A small pneumatic pick-up head hangs from its lift cylinder by this part. Take the floor of its seat in the hub plate as datum. The seat is 1.8 mm deep and 13 mm across, with two flats 11 mm apart that must stop the head turning, and a 1.7 mm radius in the corners where they meet the round wall; an M5 countersunk screw comes up through the floor and reaches 8.8 mm above it. At the other end the cylinder's M5 rod enters 8 mm from above, and its lock nut, 8 mm across flats, bears at height 37.3 mm. Clamping knobs around it leave a space 17 mm in diameter. It carries 107 N of pull and a bending moment of 2.2 N m, and it must be held with a spanner while the screw is tightened, before the knobs are on. We make 100 a year.

The part is round apart from its key, so it is turned from 303 stainless bar and tapped M5 from both ends. Each thread is 11 mm deep, enough for the screw's 8.8 mm and the rod's 8 mm, with solid metal left between them.

Two flats 10.92 mm apart do two jobs. Their lowest 1.8 mm sits in the plate with 0.08 mm of play and keys the head; the next 10.2 mm takes the spanner. The foot is 12.4 mm in diameter, so it enters the 13 mm seat freely, its sharp corners clear the seat's 1.7 mm radii by 0.04 mm, and only the flats locate its angle.

Above 24.3 mm the body narrows to 9 mm, which still carries the lock nut. This neck, with the M5 thread inside, is the weakest section: 2,200 N mm over 65 mm³ is 34 MPa. A 0.5 mm radius eases the step.

CAD program (FreeCAD, mm):

```python
"""Boss. Tapped M5 at both ends: below for its screw, above for the cylinder's rod."""

import math
import FreeCAD as App
import Part
from FreeCAD import Vector

M5 = (5, 0.8)
BREAK, LEAD_IN = 0.4, 0.3  # chamfers on edges, and at tapped holes
BOSS_D, BOSS_H, BOSS_NECK_D, BOSS_NECK_R, BOSS_L = 12.4, 24.3, 9, 0.5, 37.3
BOSS_FLATS = 11
BOSS_FLAT_H = 12
BOSS_PLAY = 0.08
BOSS_TAP = 11


def half_section(*points):
    """The half section of a round piece about Z, from (diameter, z) corners."""
    corners = [Vector(d / 2, 0, z) for d, z in points]
    return Part.Face(Part.makePolygon(corners + corners[:1]))


def turned(section):
    """The round piece that a half section makes about Z."""
    return section.revolve(Vector(0, 0, 0), Vector(0, 0, 1), 360)


def core(thread):
    return thread[0] - thread[1]


def drilled_depth(thread, length):
    return length + 2 * thread[1]


def tapped(thread, length, depth=None, z=0, way=-1):
    """Half section of a blind tapped hole that starts at z: lead-in, thread, core hole and drill point."""
    d, depth = thread[0], depth or drilled_depth(thread, length)
    point = core(thread) / 2 / math.tan(math.radians(70))
    corners = [(0, 0), (d + 2 * LEAD_IN, 0), (d, LEAD_IN), (d, length), (core(thread), length), (core(thread), depth), (0, depth + point)]
    return half_section(*[(across, z + way * along) for across, along in corners])


def beyond_flats(across_flats, height):
    """What two spanner flats, facing +X and -X, take off a round piece."""
    return [
        Part.makeBox(across_flats, 2 * across_flats, height, Vector(x, -across_flats, 0))
        for x in (across_flats / 2, -1.5 * across_flats)
    ]


def boss_outline():
    c = BREAK
    return [(BOSS_D - 2 * c, 0), (BOSS_D, c), (BOSS_D, BOSS_H - c), (BOSS_D - 2 * c, BOSS_H), (BOSS_NECK_D, BOSS_H), (BOSS_NECK_D, BOSS_L - c), (BOSS_NECK_D - 2 * c, BOSS_L)]


boss = turned(half_section((0, 0), *boss_outline(), (0, BOSS_L)))

# the corner between neck and shoulder
neck_edges = [
    e for e in boss.Edges
    if isinstance(e.Curve, Part.Circle)
    and abs(e.Curve.Center.z - BOSS_H) < 1e-6
    and abs(e.Curve.Radius - BOSS_NECK_D / 2) < 1e-6
]
boss = boss.makeFillet(BOSS_NECK_R, neck_edges)

for flat in beyond_flats(BOSS_FLATS - BOSS_PLAY, BOSS_FLAT_H):
    boss = boss.cut(flat)
boss = boss.cut(turned(tapped(M5, BOSS_TAP, way=1)))
boss = boss.cut(turned(tapped(M5, BOSS_TAP, z=BOSS_L)))

result = boss.removeSplitter()
Part.show(result)
```
